This is the front of a 440 mm wide cassette deck; the tape transport hangs on it. Across is measured from its right-hand end, heights from the table, depths from its face (mm).
- Fills heights 8 to 118; steel base and cover meet it at depth 19. The cover's top is 0.8 thick, its underside at height 116.5.
- Base: screws at 20, 110, 236 and 418 across, height 26, depth 19.
- Transport: screws at 253.5 and 379.5, heights 40 and 104, depth 27. Keys push it back with up to 16 N.
- Three braces to the base's floor, height 104: two at 11.5 and 428.5, depth 28.2; the third lies on the transport's sheet and shares its screw at 253.5.
- Flush control plate, 195.1 x 76.3 x 2, from 62.4 across and 36.7 up, with 2.4 mm pegs at 65 and 253.5, height 75. Pockets and bosses on its back lie between 70.9 and 247.6 across, heights 42.7 to 105.9.
- Door: 116 wide about 316.5, heights 36.7 to 113. Keys below it: 111.8 wide, heights 17.3 to 31.
- Sunk 43 mm knob at 31.7, height 86.5; its M7 control seats at depth 16.5, with a 1 x 2 mm locating tab at 39.5 across, same height.
- Mains switch at 409.7, height 94, button 17.5 x 23.5, screws 14 either side, depth 19; out of a finger's reach from the door opening.
- Microphone sockets, 10 mm: 22.7 and 40.7, height 48.5.
- 100,000 a year.

With this many seats at different depths, moulding is the obvious way, and 100,000 a year pays for the tool. I choose flame-retardant ABS because the mains switch is screwed to it.

The panel is a tray 19 mm deep with 2.5 mm walls. Every boss, well and opening points straight back, so the mould needs only two halves. Bosses of 6.4 mm with 2.3 mm pilots take 2.9 mm tapping screws and rise to each part's own seat.

The control plate lies in a rebate 2 mm deep, backed by a 2.5 mm frame. One peg gets a hole and the other a slot, so a small difference in shrinkage can't bind them. The knob's well is 44.8 mm wide at its mouth and narrows with its draft, which leaves nearly 0.8 mm round the knob's widest part. A 2 mm floor takes the control.

A 1.8 mm wall between door opening and mains switch keeps fingers out. Four fingers along the top reach under the cover's front edge and support it. A shallow V-groove crosses the face at height 31.3.

The model, in FreeCAD:

```python
"""Front panel, lying on its face: X across from the right-hand end, Y height above the table, Z depth from the face."""

import math

import FreeCAD as App
import Part
from FreeCAD import Vector

DRAFT, RIB_DRAFT = 1, 0.6
PILOT = 2.3
BOSS_D = 6.4
WIDTH = 440
BOTTOM = 8
TOP = 118
FRONT_D, WALL = 19, 2.5
GROOVE_Z, GROOVE_W, GROOVE_D = 31.3, 2.4, 1
COVER_T = 0.8
COVER_IN = 0.7
FRONT_SCREWS = [(y, 26) for y in (20, 110, 236, 418)]
GAP, SKIN = 0.5, 2
FASCIA_Y, INSET_Z, LEDGE = (62.4, 257.5), (36.7, 113), 4.5
WELL_Y, DOOR_W = 316.5, 116
POWER_AT, POWER_W, POWER_H, POWER_SCREW = (409.7, 94), 17.5, 23.5, 14
DIAL_AT = (31.7, 86.5)
DIAL_D = 43
DIAL_WELL = 14.5
JACK_Z = 48.5
JACK_HOLE = 11
MIC_Y = [DIAL_AT[0] + side * 9 for side in (-1, 1)]
FASCIA_PEGS, PEG_D = [(65, 75), (253.5, 75)], 2.4
STRUT_Y, STRUT_Z, STRUT_X = (11.5, WELL_Y - 63, WIDTH - 11.5), 104, 28.2  # three struts brace the top of the front to the floor
CHASSIS_T = 1.2
BACK_X = STRUT_X
CHASSIS_X = round(BACK_X - CHASSIS_T)
CHASSIS_SCREWS = [(side * 63, z) for side in (-1, 1) for z in (40, STRUT_Z)]
KEY_PITCH = 18.7


def outline(x0, x1, y0, y1, z, r=0):
    """Rectangle at height z, its corners rounded to r."""
    if not r:
        corners = [Vector(x0, y0, z), Vector(x1, y0, z), Vector(x1, y1, z), Vector(x0, y1, z)]
        return Part.makePolygon(corners + corners[:1])
    up = Vector(0, 0, 1)
    return Part.Wire([
        Part.makeLine(Vector(x0 + r, y0, z), Vector(x1 - r, y0, z)),
        Part.makeCircle(r, Vector(x1 - r, y0 + r, z), up, 270, 360),
        Part.makeLine(Vector(x1, y0 + r, z), Vector(x1, y1 - r, z)),
        Part.makeCircle(r, Vector(x1 - r, y1 - r, z), up, 0, 90),
        Part.makeLine(Vector(x1 - r, y1, z), Vector(x0 + r, y1, z)),
        Part.makeCircle(r, Vector(x0 + r, y1 - r, z), up, 90, 180),
        Part.makeLine(Vector(x0, y1 - r, z), Vector(x0, y0 + r, z)),
        Part.makeCircle(r, Vector(x0 + r, y0 + r, z), up, 180, 270),
    ])


def block(x0, x1, y0, y1, z0, z1, draft=0, r=0):
    """Extrude from z0 to z1, up or down, narrowing away from z0."""
    base = outline(x0, x1, y0, y1, z0, r)
    if not draft:
        return Part.Face(base).extrude(Vector(0, 0, z1 - z0))
    inset = abs(z1 - z0) * math.tan(math.radians(draft))
    end = outline(x0 + inset, x1 - inset, y0 + inset, y1 - inset, z1, r - inset if r else 0)
    return Part.makeLoft([base, end], True, True)


def discs(d, z0, z1, places, draft=0):
    height, along = abs(z1 - z0), Vector(0, 0, z1 - z0)
    if not draft:
        return [Part.makeCylinder(d / 2, height, Vector(x, y, z0), along) for x, y in places]
    end_r = d / 2 - height * math.tan(math.radians(draft))
    return [Part.makeCone(d / 2, end_r, height, Vector(x, y, z0), along) for x, y in places]


def bosses(body, places, z0, z1):
    return body.fuse(discs(BOSS_D, z0, z1, places, RIB_DRAFT)).cut(discs(PILOT, z1, z0, places, 0.5))


(f0, f1), (z0, z1) = FASCIA_Y, INSET_Z
door0, door1, keys = WELL_Y - DOOR_W / 2 - GAP, WELL_Y + DOOR_W / 2 + GAP, 3 * KEY_PITCH + 0.2
chassis = [(WELL_Y + y, z) for y, z in CHASSIS_SCREWS]

panel = block(0, WIDTH, BOTTOM, TOP, FRONT_D, 0, RIB_DRAFT, 1.5)
panel = panel.makeFillet(0.6, [e for e in panel.Edges if e.BoundBox.ZMax < 0.1])
panel = panel.cut(block(WALL, WIDTH - WALL, BOTTOM + WALL, TOP - WALL, FRONT_D, WALL, RIB_DRAFT, 1))
groove = Part.makePolygon([
    Vector(0, GROOVE_Z - GROOVE_W / 2, 0),
    Vector(0, GROOVE_Z, GROOVE_D),
    Vector(0, GROOVE_Z + GROOVE_W / 2, 0),
    Vector(0, GROOVE_Z - GROOVE_W / 2, 0),
])
panel = panel.cut(Part.Face(groove).extrude(Vector(WIDTH, 0, 0)))

# Rebate for the fascia
peg_x, peg_y = FASCIA_PEGS[0]
peg_r, play = (PEG_D + 0.1) / 2, 0.8 / 2
peg_slot = Part.Wire([
    Part.makeLine(Vector(peg_x - play, peg_y - peg_r, SKIN), Vector(peg_x + play, peg_y - peg_r, SKIN)),
    Part.makeCircle(peg_r, Vector(peg_x + play, peg_y, SKIN), Vector(0, 0, 1), -90, 90),
    Part.makeLine(Vector(peg_x + play, peg_y + peg_r, SKIN), Vector(peg_x - play, peg_y + peg_r, SKIN)),
    Part.makeCircle(peg_r, Vector(peg_x - play, peg_y, SKIN), Vector(0, 0, 1), 90, 270),
])
panel = panel.fuse(block(f0 - GAP - 2, door0, z0 - GAP - 2, TOP - 1.5, WALL, LEDGE))
panel = panel.cut(block(f0 - GAP, door0, z0 - GAP, z1 + GAP, 0, SKIN))
panel = panel.cut(block(f0 + 3.5, f1 - 7.7, z0 + 3.5, z1 - 3.5, SKIN, LEDGE, r=1))
panel = panel.fuse(discs(7, SKIN, LEDGE, FASCIA_PEGS[:1]))  # a slot and a hole take its pegs
panel = panel.cut(Part.Face(peg_slot).extrude(Vector(0, 0, LEDGE - SKIN)))
panel = panel.cut(discs(PEG_D + 0.1, SKIN, LEDGE, FASCIA_PEGS[1:]))

# Openings
power_y, power_z = POWER_AT
power_w, power_h = POWER_W / 2 + GAP, POWER_H / 2 + GAP
panel = panel.cut(block(door0, door1, z0 - 0.7, z1 + GAP, 0, WALL))
panel = panel.cut(block(WELL_Y - keys, WELL_Y + keys, 15.8, GROOVE_Z, 0, WALL))
panel = panel.cut(block(power_y - power_w, power_y + power_w, power_z - power_h, power_z + power_h, 0, WALL))
panel = panel.cut(discs(JACK_HOLE, 0, WALL, [(y, JACK_Z) for y in MIC_Y]))

# Well of the dial; its floor takes a potentiometer's M7 bush and tab
panel = panel.fuse(discs(DIAL_D + 6, WALL, DIAL_WELL + SKIN, [DIAL_AT], DRAFT))
panel = panel.cut(discs(DIAL_D + 1.8, 0, DIAL_WELL, [DIAL_AT], DRAFT))
panel = panel.cut(discs(7.3, DIAL_WELL, FRONT_D, [DIAL_AT]))
panel = panel.cut(discs(3, DIAL_WELL, FRONT_D, [(DIAL_AT[0] + 7.8, DIAL_AT[1])]))

# Bosses, and fingers under the cover
power_screws = [(power_y + side * POWER_SCREW, power_z) for side in (-1, 1)]
panel = bosses(panel, FRONT_SCREWS + power_screws, WALL, FRONT_D)
panel = bosses(panel, chassis[:2], LEDGE, CHASSIS_X)
panel = bosses(panel, chassis[2:], WALL, CHASSIS_X)
panel = bosses(panel, [(y, STRUT_Z) for y in STRUT_Y[::2]], WALL, STRUT_X)
for y in (50, 150, 230, 390):
    panel = panel.fuse(block(y - 0.8, y + 0.8, z1 - 1.5, TOP - COVER_IN - COVER_T + 0.1, WALL, FRONT_D + 5, 0.5))
panel = panel.fuse(
    block(WELL_Y + 69, WELL_Y + 70.8, 22, TOP - 1.8, WALL, CHASSIS_X, RIB_DRAFT)
)  # keeps fingers in the door opening from the mains switch

result = panel.removeSplitter()
Part.show(result)
```
